Each wound tooth of a 200 V motor needs insulation between wire and steel along both flanks, so a motor takes 24 pieces and a year 1,440,000. Taking the tooth's flank as the datum, it is 52 mm long and 9.5 mm wide between the tooth's tip and the yoke, with 0.5 mm corner radii; the tip stands out 0.6 mm from it and the yoke's face 4.3. The coil of 0.64 mm wire rises 1.4 mm from the flank at the tip and 3.7 at the yoke, insulation included, and at each end it turns over a moulded block 1.2 mm high, flush with the flank. The winding may reach 130 °C, and every tenth of a millimetre used here is lost to copper.

Thin, tough and cheap by the million points to film rather than a moulding. I use oriented polyester, 0.25 mm thick, cut on a steel-rule die and folded over a warm former. A moulded wall would have to be thicker to fill over this length, and copper would pay for it.

The piece is a channel 9.5 mm wide whose web lies on the flank. Its corners are rounded to 0.5 mm to match the steel. The short leg is 1.3 mm and reaches past the 0.6 mm tip, so the wire can't touch the tip's edge. The long leg covers 4 mm of the yoke, a little more than the coil's height there, and stops short of the yoke's end.

At 53.2 mm it is longer than the steel by 0.6 mm at each end. It overlaps the moulded blocks there, so no bare edge faces the wire. The winding itself holds it in place.

The part in FreeCAD (millimetres):

```python
"""Slot liner."""

import math

import FreeCAD as App
import Part
from FreeCAD import Vector

CORE_L = 52
SHOE_X = 14.1
YOKE_X = 23.6
ROOT_R = 0.5
LINER_T, LINER_OVERHANG, LINER_SHOE_LEG, LINER_YOKE_LEG = 0.25, 0.6, 1.3, 4
LINER_L = CORE_L + 2 * LINER_OVERHANG


def liner_profile():
    """A channel whose web lies on the tooth; its legs cover the shoe and the yoke."""
    width = YOKE_X - SHOE_X
    z = -LINER_L / 2

    def line(x1, y1, x2, y2):
        return Part.LineSegment(Vector(x1, y1, z), Vector(x2, y2, z)).toShape()

    def corner(x, radius, start, end):
        """A quarter arc about (x, ROOT_R), from start to end in degrees."""
        points = []
        for angle in (start, (start + end) / 2, end):
            a = math.radians(angle)
            points.append(Vector(x + radius * math.cos(a), ROOT_R + radius * math.sin(a), z))
        return Part.Arc(*points).toShape()

    inner_r = ROOT_R - LINER_T
    return Part.Face(Part.Wire([
        line(0, LINER_SHOE_LEG, 0, ROOT_R),
        corner(ROOT_R, ROOT_R, 180, 270),
        line(ROOT_R, 0, width - ROOT_R, 0),
        corner(width - ROOT_R, ROOT_R, 270, 360),
        line(width, ROOT_R, width, LINER_YOKE_LEG),
        line(width, LINER_YOKE_LEG, width - LINER_T, LINER_YOKE_LEG),
        line(width - LINER_T, LINER_YOKE_LEG, width - LINER_T, ROOT_R),
        corner(width - ROOT_R, inner_r, 360, 270),
        line(width - ROOT_R, LINER_T, ROOT_R, LINER_T),
        corner(ROOT_R, inner_r, 270, 180),
        line(LINER_T, ROOT_R, LINER_T, LINER_SHOE_LEG),
        line(LINER_T, LINER_SHOE_LEG, 0, LINER_SHOE_LEG),
    ]))


liner = liner_profile().extrude(Vector(0, 0, LINER_L))

result = liner
Part.show(result)
```
